- Two of these enclose a robot's forearm and house a tool hose that winds and unwinds as the wrist rolls ±210°.
- Datum: forearm axis and the middle of its mounting pads; distances run forward along the arm.
- Forearm: tube of 150 mm, with a flat pad above and below, 80 mm from the axis, 80 long and 84 across. Each pad has four M8 threads at ±22 along and ±28 across.
- Hose: 38 mm thick, wound at a radius of 120 mm. It enters from below, 98 mm behind the datum, almost along the winding.
- In front: a turning collar starts at +77 and takes over the hose, so that side stays open.
- Behind: flange screws reach to −160.
- Must come off without pulling the wrist. Weld spatter outside.
- 80 a year.

The hose needs a smooth ring-shaped channel with a closed back, an open front and firm feet. Cast in A356, all of that is one light piece. Eighty a year pay for a sand pattern, not for a die.

The outer skin is 290 mm across and 5 thick. An inner sleeve has a radius of 97 mm outside. Between them lie 43 mm for a 38 mm hose: it can slide but not cross over itself. The drum runs from −142 to +65 and keeps 12 mm from the collar.

Four feet stand on the pad and are milled. That cut is straight-sided, 104 mm long and 44 mm either side of the middle: the feet end at 40, and the sleeve begins at 45. A round cut 104 mm across would also bite into the inner sleeve on both sides, and leave 1.6 mm of the 5. A smaller round cut won't do, as the feet reach 47.6 mm from its centre. The screws sit deep inside, so 14 mm holes through both skins let screws and key in from outside. Flat-topped feet, 6 mm thick under the heads of M8 cap screws, would stand 3 mm proud of the sleeve, as would the heads, which leaves the hose 39.7 mm and edges to rub on. So the feet end flush with the sleeve and are 5 mm thick under the heads. The screws are low-head ones, M8 x 16 (DIN 7984, head 5 mm high), whose heads lie 0.6 mm below the sleeve's surface. The sleeve is left as cast and can stray by more than that, so each casting is lined up for milling by the sleeve's outside at the feet, and the stock on feet and edges takes up the difference. The rims of the holes and of the window are rounded to 2 mm with a hand burr; the model leaves them sharp.

A window of 44 × 190 mm lets the hose in at a slant. It is milled, not cast, and in the lower half only: an upper window would stay empty, and weld spatter would fall through it onto the hose. So one pattern serves both halves. The model below is the lower half; the upper one is the same without the window. The 14 mm holes in the outer skin would let spatter in too, and are closed with silicone plugs that end flush inside. That leaves the 12 mm gap to the collar, which the hose crosses. A strip of silicone-coated glass cloth, 50 mm wide, covers it: a band clamp holds 18 mm of it round the drum's front edge, and 20 mm lap over the collar, which turns under it. Each half stops 0.3 mm short of the middle, so that the feet seat before the edges touch. Edges left as cast can't ensure that, because a sand casting of this size strays by 1 mm or more. So they are cast with 3 mm of stock, and milled to that 0.3 mm in the same clamping as the feet.

The part in CadQuery (millimetres):

```python
"""Lower cable drum half, drawn turned over, in the upper one's place. The x axis is the forearm's axis and runs forward, z is up, and the brief's datum lies at x = 390."""

import cadquery as cq

FOREARM_PAD, FOREARM_PAD_X = (80, 84, 80), 390
FOREARM_PAD_SPOTS = [(x, y) for x in (-22, 22) for y in (-28, 28)]
DRUM_D = 290
DRUM_WALL = 5
DRUM_HOLE = 160
DRUM_X = (248, 455)
DRUM_INLET_X = 292
DRUM_INLET = (44, 190)  # the hose's window, in the lower half only
DRUM_CORE = 92
DRUM_GAP = 0.3  # from a half's edges to the middle
DRUM_FOOT = 5  # thickness under the heads of low-head screws, DIN 7984 M8 x 16
CLEARANCE = 9
HEAD = 14
SINK = 64

r, (x0, x1), wall = DRUM_D / 2, DRUM_X, DRUM_WALL
length = x1 - x0

drum = (
    cq.Workplane("XY")
    .moveTo(x0, DRUM_HOLE / 2)
    .lineTo(x0, r - 14)
    .tangentArcPoint((x0 + 14, r), relative=False)
    .lineTo(x1, r)
    .lineTo(x1, r - wall)
    .lineTo(x0 + wall + 9, r - wall)
    .tangentArcPoint((x0 + wall, r - wall - 9), relative=False)
    .lineTo(x0 + wall, DRUM_HOLE / 2)
    .close()
    .revolve(360, (0, 0), (1, 0))
)
sleeve = (
    cq.Workplane("YZ", origin=(x0 + 1, 0, 0))
    .circle(DRUM_CORE + wall)
    .circle(DRUM_CORE)
    .extrude(length - 1)
)

# Feet and edges are milled in one clamping
below = cq.Workplane("XY", origin=((x0 + x1) / 2, 0, DRUM_GAP)).rect(length + 2, DRUM_D + 2).extrude(-r - 2)
part = drum.union(sleeve).cut(below)

# the feet end inside the sleeve's wall, so nothing stands proud of it
core = cq.Workplane("YZ", origin=(x0, 0, 0)).circle(DRUM_CORE + wall / 2).extrude(length)
feet = (
    cq.Workplane("XY", origin=(FOREARM_PAD_X, 0, FOREARM_PAD[2]))
    .pushPoints(FOREARM_PAD_SPOTS)
    .circle(24 / 2)
    .extrude(DRUM_FOOT + 2 * wall)
    .intersect(core)
)
part = part.union(feet)

# the cutter stops 3 mm above the sleeve
inlet_z = DRUM_CORE + wall + 3
inlet = (
    cq.Workplane("XY", origin=(DRUM_INLET_X, 0, inlet_z))
    .rect(*DRUM_INLET)
    .extrude(r + 1 - inlet_z)
    .edges("|Z")
    .fillet(20)
)
part = part.cut(inlet)  # the upper half is made without the inlet

part = (
    part.copyWorkplane(cq.Workplane("XY", origin=(FOREARM_PAD_X, 0, FOREARM_PAD[2] + DRUM_FOOT + SINK)))
    .pushPoints(FOREARM_PAD_SPOTS)
    .cboreHole(CLEARANCE, HEAD, SINK, depth=SINK + DRUM_FOOT + 1)
)
# A hand burr then rounds the rims of holes and window to 2 mm

result = part
```
